Front half of a drone's sealed camera ball, 60 a year, in rain.

Datum: ball's centre; x forward, y toward the tilt drive, z up, mm.
- Rear half meets it at x 0: four 2.9 x 16 tapping screws at (y ±41, z ±39); foam 1 thick between.
- The halves clamp the tilt drive, Ø40, from y 54.5 inward, and a bearing, Ø19 x 5, near y −51.
- The yoke turns at y ±59 and x −68, with leads laid inside it; keep within radius 65. The rims of its side caps, Ø66, turn at y ±55.2.
- Windows, 2 thick: glass Ø52 before a Ø30 lens ending at x 36, z 27.5, and a rangefinder, 16 wide and 8 high, ending at x 46, z 8; germanium Ø36 before a Ø24 lens ending at x 38, z −29.
- Camera plate, y 20 to 22.5: needs a 3 thick key at z −6, from x 16 forward.
- Brass weight, 40 high, 20 wide: seat at x 33, centre y −33, z −8; two 2.9 screws 24 apart vertically, 7 thread each.

Bosses, clamp seats and tilted windows all meet in one thin shell, so I sinter it in PA12 and paint it. At 60 a year no mould could be justified.

The shell has a radius of 64 mm and a 2 mm wall, with flat sides at y ±54.5 mm, 4.5 mm clear of the yoke and 0.7 mm clear of its side caps. Each window gets its own flat, one tilted 22° up and one 25° down, so both sit near the ball's surface in front of their lenses. The wall is 4 mm there, enough for a pocket with a ledge behind the glass. A raised ring surrounds the germanium.

The shell stops 0.35 mm short of the middle. With the same gap on the other half, the screws clamp drive and bearing, and squeeze the 1 mm foam to 0.7. A lip behind the split lines up the halves.

Two 7 mm bosses carry the weight, with blind pilot holes 8 mm deep, and a rib keys the camera plate. The shell screws sit in counterbores.

The model, in build123d:

```python
"""Front shell."""

import math
from build123d import *

CLEAR = {2: 2.4, 2.5: 2.9, 3: 3.4, 4: 4.5}
PILOT = 2.3  # for tapping screws 2.9
BOND = 0.2  # glue line in a bore or pocket, a side
DRIVE_D = 40
DRIVE_H = 32
BEARING = (10, 19, 5)  # 6800, with rubber seals on both sides
BALL_R = 64
BALL_WALL = 2
BALL_SEATS = ((DRIVE_D, 12), (BEARING[1], BEARING[2] + 2.5))  # bore and length, round the tilt drive and round the idle bearing
BALL_SEAT_WALL = 3
BALL_SIDE = 54.5
BALL_SPLIT = 0.35  # each half stops short of the middle, so that the screws clamp
BALL_LIP = (0.4, 1.2, 3)  # play, thickness and reach of the lip behind the split
FACETS = [(22, 55, 4, 52), (-25, 56, -6, 36)]  # elevation, distance, the window's shift and diameter
FACET_WALL = 4
WINDOW_T = 2
BEZEL = (42, 1)  # the raised ring round the thermal window
BALL_SCREWS = [(y, z) for y in (-41, 41) for z in (-39, 39)]
BALL_SCREW_SEAT = (6.2, 5)  # counterbore in the front shell, and its floor from the middle
BALL_SCREW_BOSS = 9.2
BALL_BOSS = 7
BALL_KEY = (16, -6, 3, 8)  # a rib of the front shell clocks the camera plate: from, height, thickness, width
WEIGHT_AT, WEIGHT_SCREWS, WEIGHT_PILOT = (33, -33, -8), 12, 8  # its seat; half the pitch and the depth of its screws' holes
CAMERA_PLATE_T = 2.5
CAMERA_HALF = BALL_SIDE - DRIVE_H - CAMERA_PLATE_T
ABOVE = (Align.CENTER, Align.CENTER, Align.MIN)
BELOW = (Align.CENTER, Align.CENTER, Align.MAX)
ALONG_X = Rot(0, 90, 0)


def facet(elevation, distance, shift=0):
    return Rot(0, 90 - elevation, 0) * Pos(-shift, 0, distance)


def ball_body(inset=0, facet_inset=0):
    with BuildPart() as body:
        with Locations(Rot(90, 0, 0) * Rot(0, 0, 90)):
            Sphere(BALL_R - inset)
        Box(3 * BALL_R, 2 * (BALL_SIDE - inset), 3 * BALL_R, mode=Mode.INTERSECT)
        with Locations(*[facet(elevation, distance - facet_inset) for elevation, distance, *_ in FACETS]):
            Cylinder(BALL_R, 20, align=ABOVE, mode=Mode.SUBTRACT)
    return body.part


def ball_section(inset):
    with BuildSketch(mode=Mode.PRIVATE) as section:
        Circle(BALL_R - inset)
        Rectangle(2 * (BALL_SIDE - inset), 2 * BALL_R, mode=Mode.INTERSECT)
    return section.sketch


WEIGHT_PLACE = Pos(*WEIGHT_AT) * Rot(0, -90, 0)  # z toward the split
WEIGHT_HOLES = [(-WEIGHT_SCREWS, 0), (WEIGHT_SCREWS, 0)]
BALL_SIDES = [Pos(0, side * BALL_SIDE, 0) * Rot(-90 * side, 0, 0) for side in (1, -1)]  # on the driven and the idle side, z outward
BALL_SCREW_SEATS = [Pos(BALL_SCREW_SEAT[1], y, z) * ALONG_X for y, z in BALL_SCREWS]


def round_the_screws(width):
    """A slot from each of the shells' screws outward."""
    with BuildSketch() as slots:
        for y, z in BALL_SCREWS:
            with Locations(Pos(y, z) * Rot(0, 0, math.degrees(math.atan2(z, y))) * Pos(width / 2, 0)):
                SlotCenterToCenter(width, width)
    return slots.sketch


def ball_half(side, room):
    """The two halves clamp the tilt drive on one side, and on the other the idle bearing, wherever the yoke's width puts it; both are bedded in sealant."""
    outside, bosses = ball_body(), round_the_screws(BALL_SCREW_BOSS)
    with BuildPart() as hollow:
        add(room)
        for place, (d, length) in zip(BALL_SIDES, BALL_SEATS):
            with Locations(place):
                Cylinder(d / 2 + BALL_SEAT_WALL, length, align=BELOW, mode=Mode.SUBTRACT)
        with BuildSketch(Plane.YZ):
            add(bosses)
        extrude(amount=BALL_R, both=True, mode=Mode.SUBTRACT)
    with BuildPart() as half:
        add(outside)
        add(hollow.part, mode=Mode.SUBTRACT)
        split(bisect_by=Plane.YZ.offset(side * BALL_SPLIT), keep=Keep.TOP if side > 0 else Keep.BOTTOM)
        for place, (d, length) in zip(BALL_SIDES, BALL_SEATS):
            with Locations(place):
                Hole(d / 2, length + 1)
    return half.part


inside, eyes = ball_body(BALL_WALL, FACET_WALL), round_the_screws(BALL_SCREW_BOSS + 2 * BALL_LIP[0])
bosses, (play, lip, reach) = [WEIGHT_PLACE * Pos(x, y, 0) for x, y in WEIGHT_HOLES], BALL_LIP
with BuildPart() as room:
    add(inside)
    with Locations(*bosses):
        Cylinder(BALL_BOSS / 2, BALL_R, align=BELOW, mode=Mode.SUBTRACT)
    with Locations((BALL_KEY[0], CAMERA_HALF + CAMERA_PLATE_T - BOND, BALL_KEY[1])):
        Box(BALL_R, BALL_KEY[3], BALL_KEY[2], align=(Align.MIN, Align.MAX, Align.CENTER), mode=Mode.SUBTRACT)
half = ball_half(1, room.part)
with BuildPart() as shell:
    add(half)
    for inset, end in ((BALL_WALL / 2, BALL_SPLIT), (BALL_WALL + play, -reach)):  # the lip's root, then the lip
        with BuildSketch(Plane.YZ.offset(reach)):
            add(ball_section(inset))
            add(ball_section(BALL_WALL + play + lip), mode=Mode.SUBTRACT)
            Rectangle(2 * BALL_R, DRIVE_D + 2 * BALL_SEAT_WALL + 1, mode=Mode.SUBTRACT)
            add(eyes, mode=Mode.SUBTRACT)
        extrude(amount=end - reach)
    with Locations(*bosses):
        Hole(PILOT / 2, WEIGHT_PILOT)
    with Locations(*BALL_SCREW_SEATS):
        Hole(CLEAR[3] / 2, BALL_SCREW_SEAT[1])
        Cylinder(BALL_SCREW_SEAT[0] / 2, BALL_R, align=ABOVE, mode=Mode.SUBTRACT)
    with Locations(facet(*FACETS[1][:3])):
        Cone(BEZEL[0] / 2 + BEZEL[1], BEZEL[0] / 2, BEZEL[1], align=ABOVE)
    for elevation, distance, shift, window in FACETS:
        with Locations(facet(elevation, distance + BEZEL[1], shift)):
            CounterBoreHole(window / 2 - 2, window / 2 + BOND, BEZEL[1] + WINDOW_T + 0.5, BEZEL[1] + FACET_WALL + 2)

result = shell.part
```
